This part closes the drive end of a servo motor, carries its front bearing and bolts it to a robot joint. Distances run back from the mounting face.
- Joint: 80 mm square face, pilot 70 mm and 3 mm high, four 6 mm holes on a 90 mm circle at 45 degrees.
- Housing: joint face at 14 mm, bore 76 mm, sealed by a 1.5 mm O-ring.
- Four M4 × 90 socket screws at (35.5, 22) and every quarter turn from there. Their threads lie at 89 to 96 mm.
- Bearing 20 × 47 × 14 mm, from 10.5 to 24.5 mm. A flat plate clamps its rear face, with four M3 screws on a 59 mm circle, on the axes.
- Shaft seal 20 × 30 × 4 mm, its front at 4.5 mm.
- Potted winding begins at 27.6 mm.
- Bearing load 586 N radial, 150 N axial; 80 K temperature rise; IP64.
- 20,000 a year.

The bearing, seal, pilot and housing must share one axis, so one casting carries all four seats. At 20,000 a year I die cast it in A380 and leave 0.6 mm for turning.

A ring-shaped hollow between spigot and bearing boss avoids a solid block. Ribs tie the two together.

The bearing seat is 46.98 mm, 0.02 mm tight. Over 80 K aluminium outgrows steel there by about 47 × 0.000011 × 80 = 0.04 mm, so the fit alone lets go. The boss therefore ends 0.2 mm short of the ring, and the plate bears on the ring, not on the boss.

The spigot is 75.97 mm. Its groove leaves 1.15 mm to the housing's bore, which squeezes the O-ring by 23%.

The tie screws seat 8 mm behind the mounting face. Their heads stay 4 mm below it and their tips reach 98 mm, past the last thread. Their pockets open to the sides. The pilot also has a 40 mm recess, 6 mm deep.

The model, in build123d:

```python
"""Front flange. z = 0 is the mounting face and z points toward the shaft's tip, so distances back from the face are negative. Seen from the tip, x runs right and y up."""

from math import cos, radians, sin
from build123d import *

FRAME = 80
STOCK = 0.6                     # left on the castings for machining
DRAFT_OUT, DRAFT_IN, CAST_R = 1.5, 3.5, 0.6
LEAD_IN = 0.5
FLANGE_T = 14
Z_HOUSING = -FLANGE_T
Z_FRONT_BEARING = -10.5
FLANGE_R = 6.5
PILOT_D, PILOT_H = 70, 3
BOLT_CIRCLE, BOLT_HOLE = 90, 6
RECESS_D, RECESS_FLOOR, RECESS_R, SHAFT_HOLE = 40, -3, 1, 22
TIE_AT = (35.5, 22)             # the first of four tie screws, in a pinwheel
TIE_HOLE, TIE_POCKET, TIE_SEAT = 4.5, 9.6, -8
SEAL_D, SEAL_W, Z_SEAL = 30, 4, -4.5
SEAL_BOSS_D, SEAL_CORE = 34.4, -5.8             # cored out round the seal's seat
FRONT_BEARING = (20, 47, 14)    # 6204: bore, outside, width
FRONT_BOSS_D, BEARING_NIP = 53, 0.2             # the boss ends this short of the bearing, so that the retainer clamps even the narrowest ring
RETAINER_CIRCLE = 59
RETAINER_BOSS, RETAINER_THREAD_L, RETAINER_DRILL_L = 6.2, 6.5, 8.5
SPIGOT_L, SPIGOT_PLAY = 4.5, 0.03
O_GROOVE_W = 2
O_GROOVE_DEPTH = 1.15
O_GROOVE_AT = 2
HOLLOW_R, RIB_T = 34.3, 3
LOBE_CORE_D = 5.6
STATOR_D = 76
PRESS = 0.01                    # the bearing's seat is smaller than its ring by twice this


def polar(r, angle):
    return r * cos(radians(angle)), r * sin(radians(angle))


def pinwheel(at):
    """Four places, a quarter turn apart."""
    x, y = at
    return [(x, y), (-y, x), (-x, -y), (y, -x)]


TIES = pinwheel(TIE_AT)
BOLTS = pinwheel(polar(BOLT_CIRCLE / 2, 45))
RETAINER_SCREWS = pinwheel((RETAINER_CIRCLE / 2, 0))


def outline(points, plane=Plane.XY):
    """A closed sketch through the points; a third number rounds that corner."""
    with BuildSketch(plane) as sketch:
        Polygon(*[p[:2] for p in points], align=None)
        for p in points:
            if len(p) == 3:
                fillet(sketch.vertices().sort_by_distance((*p[:2], 0))[0], p[2])
    return sketch.sketch


def section(profile):
    return outline(profile, Plane.XZ)


def drilled(d, top, depth):
    """The profile of a blind hole that goes down from top, with the drill's point."""
    return [(0, top), (d / 2, top), (d / 2, top - depth), (0, top - depth - 0.3 * d)]


def tapped_hole(d, drill, thread_l, drill_l):
    """The room of a blind tapped hole that goes down from z = 0."""
    with BuildPart() as hole:
        revolve(section(drilled(drill, 0, drill_l)), Axis.Z)
        Cylinder(d / 2, thread_l, align=(Align.CENTER, Align.CENTER, Align.MAX))
    return hole.part


def spigot(bore, face, way):
    """From the joint face to the end of a spigot that enters the housing."""
    r, end = (bore - SPIGOT_PLAY) / 2, face + way * SPIGOT_L
    return [(r, face), (r, end - way * LEAD_IN), (r - LEAD_IN, end)]


def groove(r_from, r_to, z, width):
    return [(r_from, z + width / 2), (r_to, z + width / 2), (r_to, z - width / 2), (r_from, z - width / 2)]


SWING = 60      # clears the flange's corners
Z_RETAINER = Z_FRONT_BEARING - FRONT_BEARING[2]
Z_FRONT_BOSS, FRONT_SEAT = Z_RETAINER + BEARING_NIP, FRONT_BEARING[1] - 2 * PRESS       # N7
FLANGE_FACE = [(PILOT_D / 2 - 0.3, PILOT_H), (PILOT_D / 2, PILOT_H - 0.3), (PILOT_D / 2, 0), (SWING, 0)]
FLANGE_RECESS = [(RECESS_D / 2 + 0.3, PILOT_H), (RECESS_D / 2, PILOT_H - 0.3), (RECESS_D / 2, RECESS_FLOOR, RECESS_R), (SHAFT_HOLE / 2, RECESS_FLOOR), (SHAFT_HOLE / 2, Z_SEAL - 1)]
FLANGE_SPIGOT = spigot(STATOR_D, Z_HOUSING, -1)
FLANGE_BORE = [(FRONT_SEAT / 2 + LEAD_IN, Z_FRONT_BOSS), (FRONT_SEAT / 2, Z_FRONT_BOSS + LEAD_IN), (FRONT_SEAT / 2, Z_FRONT_BEARING),
               (FRONT_BEARING[1] / 2 - 3, Z_FRONT_BEARING), (FRONT_BEARING[1] / 2 - 3, Z_SEAL - SEAL_W),
               (SEAL_D / 2 + LEAD_IN, Z_SEAL - SEAL_W), (SEAL_D / 2, Z_SEAL - SEAL_W + LEAD_IN), (SEAL_D / 2, Z_SEAL), (SHAFT_HOLE / 2 - 1, Z_SEAL)]
FLANGE_O_GROOVE = groove(STATOR_D / 2 + 1, STATOR_D / 2 - O_GROOVE_DEPTH, Z_HOUSING - O_GROOVE_AT, O_GROOVE_W)


def flange_casting():
    rear, boss_end, rim_end = Z_HOUSING - STOCK, Z_FRONT_BOSS - STOCK, Z_HOUSING - SPIGOT_L - STOCK
    seat, web, inner = FRONT_BEARING[1] / 2, -2, PILOT_D / 2 + 3
    with BuildPart() as casting:
        with BuildSketch(Plane.XY.offset(rear)):
            RectangleRounded(FRAME, FRAME, FLANGE_R)
        extrude(amount=FLANGE_T + 2 * STOCK, taper=DRAFT_OUT - 0.2)
        Cylinder(PILOT_D / 2 + 2, 2 * FRAME, mode=Mode.SUBTRACT)
        # pilot, spigot and bearing boss, with a ring-shaped hollow between them
        revolve(section([(RECESS_D / 2 - 0.3, PILOT_H + STOCK), (PILOT_D / 2 + 0.4, PILOT_H + STOCK), (PILOT_D / 2 + 0.6, STOCK, CAST_R), (inner, STOCK), (inner, rear + 1),
                         (STATOR_D / 2 + 1.5, rear + 1), (STATOR_D / 2 + 1.5, rear), (STATOR_D / 2 + 0.6, rear, CAST_R), (STATOR_D / 2 + 0.3, rim_end),
                         (HOLLOW_R + 0.9, rim_end), (HOLLOW_R, web, 3), (FRONT_BOSS_D / 2 + 1, web, 1.5), (FRONT_BOSS_D / 2, boss_end), (seat - 0.25, boss_end),
                         (seat - 0.95, Z_FRONT_BEARING - STOCK, CAST_R), (seat - 3.2, Z_FRONT_BEARING - STOCK), (seat - 3.6, SEAL_CORE, 0.8),
                         (SEAL_BOSS_D / 2 + 0.25, SEAL_CORE, 0.8), (SEAL_BOSS_D / 2, Z_SEAL - SEAL_W - STOCK),
                         (SEAL_D / 2 - 0.3, Z_SEAL - SEAL_W - STOCK), (SEAL_D / 2 - 0.7, Z_SEAL - STOCK, CAST_R), (SHAFT_HOLE / 2 - 0.4, Z_SEAL - STOCK),
                         (SHAFT_HOLE / 2 - 0.7, RECESS_FLOOR + STOCK), (RECESS_D / 2 - 0.75, RECESS_FLOOR + STOCK, CAST_R)]), Axis.Z)
        with BuildSketch(Plane.XY.offset(web + 0.5)):       # ribs
            with PolarLocations(HOLLOW_R - 3.3, 4, 45):
                Rectangle(10, RIB_T)
        extrude(amount=-11, taper=DRAFT_IN)
        fillet(casting.edges(Select.NEW), CAST_R)
        with BuildSketch(Plane.XY.offset(boss_end)):        # bosses for the retainer's screws, each tied to the rim by a rib
            with PolarLocations(RETAINER_CIRCLE / 2, 4):
                Circle(RETAINER_BOSS / 2)
                Rectangle((RETAINER_CIRCLE - FRONT_BOSS_D) / 2 + 1, 1.5 * RIB_T, align=(Align.MAX, Align.CENTER))
        extrude(amount=web + 0.5 - boss_end, taper=-2.2)
        with BuildSketch(Plane.XY.offset(web + 0.5)):
            with PolarLocations(HOLLOW_R - 0.5, 4):
                Rectangle(6, RIB_T + 2)
        extrude(amount=rim_end - web + 1, taper=DRAFT_IN)
        with BuildSketch(Plane.XY.offset(TIE_SEAT)):        # open pockets for the tie screws' heads
            with PolarLocations(0, 4), Locations((TIE_AT[0] + TIE_POCKET / 2, TIE_AT[1])):
                SlotCenterToCenter(TIE_POCKET, TIE_POCKET)
        extrude(amount=STOCK - TIE_SEAT + 0.5, taper=-DRAFT_IN, mode=Mode.SUBTRACT)
        with Locations(*[(x, y, rear) for x, y in BOLTS]):  # cored leads for the drill
            Cone(BOLT_HOLE / 2 - 0.95, BOLT_HOLE / 2 - 0.25, FLANGE_T + 2 * STOCK, align=(Align.CENTER, Align.CENTER, Align.MIN), mode=Mode.SUBTRACT)
        with BuildSketch(Plane.XY.offset(rear)):            # cored from behind at the tie screws' mirror images
            with Locations(*[(x, -y) for x, y in TIES]):
                Circle(LOBE_CORE_D / 2 - 0.3)
        extrude(amount=FLANGE_T - 1.5, taper=DRAFT_IN, mode=Mode.SUBTRACT)
    return casting.part


with BuildPart() as flange:
    add(flange_casting())
    revolve(section([(0, Z_SEAL - 1), *FLANGE_RECESS[::-1], *FLANGE_FACE, (SWING, PILOT_H + 2), (0, PILOT_H + 2)]), Axis.Z, mode=Mode.SUBTRACT)
    spigot_end, between = FLANGE_SPIGOT[-1][1], HOLLOW_R - 0.5
    revolve(section([(SWING, Z_HOUSING), *FLANGE_SPIGOT, (between, spigot_end), (between, Z_FRONT_BOSS), *FLANGE_BORE,
                     (0, Z_SEAL), (0, Z_FRONT_BOSS - 2), (SWING, Z_FRONT_BOSS - 2)]), Axis.Z, mode=Mode.SUBTRACT)
    revolve(section(FLANGE_O_GROOVE), Axis.Z, mode=Mode.SUBTRACT)
    with Locations(*[Pos(x, y, Z_FRONT_BOSS) * Rot(180, 0, 0) for x, y in RETAINER_SCREWS]):
        add(tapped_hole(3, 2.5, RETAINER_THREAD_L, RETAINER_DRILL_L), mode=Mode.SUBTRACT)
    with Locations(*BOLTS):
        Hole(BOLT_HOLE / 2)
    with Locations(*TIES):
        Hole(TIE_HOLE / 2)

result = flange.part
```
